Right side wall of a benchtop gel stand, 200 a year. Datum: inner face x = 0 (outward), heat plate's front y = 0 (rearward), bench z = 0.
- Foot: top at z 19; M5 screws at y −58 and 65.
- Heat plate: y 0 to 6, z 86 to 398.5, enters 14.2; M4 screws from behind at z 128 and 358.
- Two hand-pushed clamp sliders, 75 high × 12, centred at y −18, z 160 and 428. Each pushes forward with 140 N, and has M3 stop screws 28.5 above and below centre. Their 13.3 mm rollers, 28 long, at y −15.25, withdraw 12.7 into the wall.
- Bath flange: 6 thick, underside z 399, enters 8.5, sweeps y 4 to 62.
- Cam bush, 12 mm, at y 34, z 434; 3 mm lid stop pin at y 13, z 434; M4 lid pivot at y −23, z 36.
- Lead sockets (nose 9 × 22, grip 13.5) at y 49.1, z 445 and y 9.8, z 52.
- 3 kV, buffer splashes, 55 °C.

The wall carries leads at 3 kV and gets splashed, so it is PVC, milled from 19 mm slab on both faces, with the edge holes drilled afterwards. Its outline is wide only where something mounts: at the foot, round the lower clamp and at the head. Between the clamps it narrows to 29 mm.

The clamps push forward and the plate pushes back. The plate's groove is therefore 6.6 mm wide with its rear wall exactly at y = 6, so the plate bears on 13 mm of solid PVC and the play lies in front. At 14.5 mm deep it leaves a 4.5 mm floor.

The slider openings are round-ended, 75.3 × 12.15 mm, to guide closely. Pockets 13.5 mm deep take the withdrawn rollers. The stop screws are counterbored from the front and threaded behind the slider, so they span the opening.

The upper lead hole is 14 mm right through. The lower is 10 mm for the nose, opened to 14 mm for the outer 16 mm to take the grip.

CAD program (CadQuery, mm):

```python
"""Right upright."""

from math import cos, radians, sin
import cadquery as cq

SLAB, EDGE_R, CORNER_R = 19, 3, 8.5
INNER = 195  # from the centre to each upright
BASE_FRONT, BASE_BACK, BASE_TOP = -76, 83, 93
BOSS_FRONT, BOSS_TOP = -29, 213
WAIST_FRONT, WAIST_BACK = -10, 19
HEAD_BACK, HEAD_LOW, HEIGHT = 69, 376, 481
PLAY = 0.3  # in grooves and at pivots
LID_PLAY = 0.8
PITCH = {3: 0.5, 4: 0.7, 5: 0.8}
RUN_OUT = 1.5  # of a tap past its screw, and of a drill past its tap
PIN_SEAT = 2.95
FOOT_SCREWS = (-58, 65)
FOOT_SCREW_L = 30
FOOT_SINK = 6
PLATE_T, PLATE_LOW, PLATE_TOP = 6, 86, 398.5
PLATE_H = PLATE_TOP - PLATE_LOW
GROOVE_W, GROOVE_DEEP = PLATE_T + 2 * PLAY, 14.5
PLATE_SCREWS = (128, 358)
PLATE_HOLE = 4.5
PLATE_BORE = 7.5
PLATE_SINK = 6.5
SLIDER_H = 75
SLIDER_T = 12
SLIDER_Y = -18
SLIDER_Z = (160, 428)
SLIDER_PLAY = 0.15  # runs on silicone grease; with the roller's play it takes 0.3 of the squeeze
SLOT_Z = 28.5
GUIDE_L, GUIDE_HOLE, GUIDE_BORE, GUIDE_SINK = 20, 3.4, 6.2, 3.2
SANDWICH = 10  # two 4.8 glass plates, 366 wide, and 0.4 spacers
SQUEEZE = 1.4  # a roller presses with 80 N, and with 25 to 135 N on sandwiches of 9.4 to 10.4
ROLLER_D = 13.3  # the sleeve as stretched on its core
ROLLER_Y = -(SANDWICH - SQUEEZE + ROLLER_D / 2)
RELIEF_W, RELIEF_L, RELIEF_DEEP = 15, 35, 13.5  # takes the withdrawn roller
TRAY_Y = 7
TRAY_Z = 399
FLANGE_T = 6
TRACK_DEEP = 9
TRACK_END = 65.5
PLUG_Y = 45
PLUG_Z = 46
AXIS_Y, AXIS_Z = 34, 434
THROW = 3
SWING = 105
BUSH_SEAT = 12
STOP_R = 21
STOP_DEEP = 8
LOWER_SWING = 54
PIVOT_Y, PIVOT_Z = -23, 36
PIVOT_D = 4
PIVOT_L = 8
PIVOT_X = INNER - LID_PLAY
PIVOT_THREAD = PIVOT_X + PIVOT_L - INNER
PORT_R = 36.5
PORT_ANGLE = 80
LEAD_BORE, GRIP_BORE, GRIP_SINK = 10, 14, 16  # for a shrouded 4 mm socket, 55 long: nose to 9 x 22, grip to 13.5
TRAY_TRAVEL = THROW * sin(radians(SWING))
UPPER_LEAD = (TRAY_Y + PLUG_Y - TRAY_TRAVEL, TRAY_Z + PLUG_Z)
LOWER_LEAD = (PIVOT_Y + PORT_R * cos(radians(PORT_ANGLE - LOWER_SWING)), PIVOT_Z + PORT_R * sin(radians(PORT_ANGLE - LOWER_SWING)))
GUIDES_Z = [z + dz for z in SLIDER_Z for dz in (-SLOT_Z, SLOT_Z)]
STOP_AT = (AXIS_Y - STOP_R, AXIS_Z)
X, Y, Z = cq.Vector(1, 0, 0), cq.Vector(0, 1, 0), cq.Vector(0, 0, 1)


def rod(at, along, d, length):
    return cq.Workplane(cq.Plane(origin=at, normal=along)).circle(d / 2).extrude(length)


def tapped(at, along, d, reach, run_out=RUN_OUT):
    """A blind metric thread for a screw whose tip goes as far as reach."""
    return rod(at, along, d, reach + run_out).union(rod(at, along, d - PITCH[d], reach + 2 * run_out))


SIDE_OUTLINE = [
    (BASE_FRONT, SLAB), (BASE_BACK, SLAB), (BASE_BACK, BASE_TOP), (WAIST_BACK, BASE_TOP), (WAIST_BACK, HEAD_LOW),
    (HEAD_BACK, HEAD_LOW), (HEAD_BACK, HEIGHT), (BOSS_FRONT, HEIGHT), (BOSS_FRONT, HEAD_LOW), (WAIST_FRONT, HEAD_LOW),
    (WAIST_FRONT, BOSS_TOP), (BOSS_FRONT, BOSS_TOP), (BOSS_FRONT, BASE_TOP), (BASE_FRONT, BASE_TOP),
]
OPENINGS = (
    cq.Workplane("YZ")
    .pushPoints([(SLIDER_Y, z) for z in SLIDER_Z])
    .slot2D(SLIDER_H + PLAY, SLIDER_T + SLIDER_PLAY, 90)
    .extrude(SLAB)
)
RELIEFS = (
    cq.Workplane("YZ")
    .pushPoints([(ROLLER_Y, z) for z in SLIDER_Z])
    .rect(RELIEF_W, RELIEF_L)
    .extrude(RELIEF_DEEP)
    .edges("|X")
    .fillet(3)
)
GROOVE = (
    cq.Workplane("YZ")
    .center(PLATE_T - GROOVE_W / 2, PLATE_LOW + PLATE_H / 2)
    .slot2D(PLATE_H + GROOVE_W + 2 * PLAY, GROOVE_W, 90)
    .extrude(GROOVE_DEEP)
)
TRACK = (
    cq.Workplane("YZ")
    .center((TRACK_END + 1) / 2, TRAY_Z + (FLANGE_T + PLAY) / 2)
    .slot2D(TRACK_END - 1, FLANGE_T + PLAY)
    .extrude(TRACK_DEEP)
)


def upright():
    """What both uprights share, with the inner face on x = 0."""
    body = (
        cq.Workplane("YZ")
        .polyline(SIDE_OUTLINE)
        .close()
        .extrude(SLAB)
        .edges("|X")
        .edges("not <Z")
        .fillet(CORNER_R)
        .faces("|X")
        .edges("not <Z")
        .fillet(EDGE_R)
    )
    body = body.cut(OPENINGS).cut(RELIEFS).cut(GROOVE).cut(TRACK)
    body = (
        body.cut(rod((0, AXIS_Y, AXIS_Z), X, BUSH_SEAT, SLAB))
        .cut(rod((0, *STOP_AT), X, PIN_SEAT, STOP_DEEP))
        .cut(tapped((0, PIVOT_Y, PIVOT_Z), X, PIVOT_D, PIVOT_THREAD))
    )
    for z in GUIDES_Z:
        mouth = (SLAB / 2, BOSS_FRONT, z)
        body = (
            body.cut(rod(mouth, Y, GUIDE_BORE, GUIDE_SINK))
            .cut(rod(mouth, Y, GUIDE_HOLE, SLIDER_Y - BOSS_FRONT))
            .cut(tapped(mouth, Y, 3, GUIDE_SINK + GUIDE_L))
            .cut(rod(mouth, Y, 3 - PITCH[3], -BOSS_FRONT))  # leaves no skin at the plate groove
        )
    for z in PLATE_SCREWS:
        mouth = (SLAB / 2, WAIST_BACK, z)
        body = (
            body.cut(rod(mouth, -Y, PLATE_BORE, PLATE_SINK))
            .cut(rod(mouth, -Y, PLATE_HOLE, WAIST_BACK - PLATE_T / 2))
        )
    for y in FOOT_SCREWS:
        body = body.cut(tapped((SLAB / 2, y, SLAB), Z, 5, FOOT_SINK + FOOT_SCREW_L - SLAB))
    return body


result = (
    upright()
    .cut(rod((0, *UPPER_LEAD), X, GRIP_BORE, SLAB))
    .cut(rod((0, *LOWER_LEAD), X, LEAD_BORE, SLAB))
    .cut(rod((SLAB, *LOWER_LEAD), -X, GRIP_BORE, GRIP_SINK))
)
```
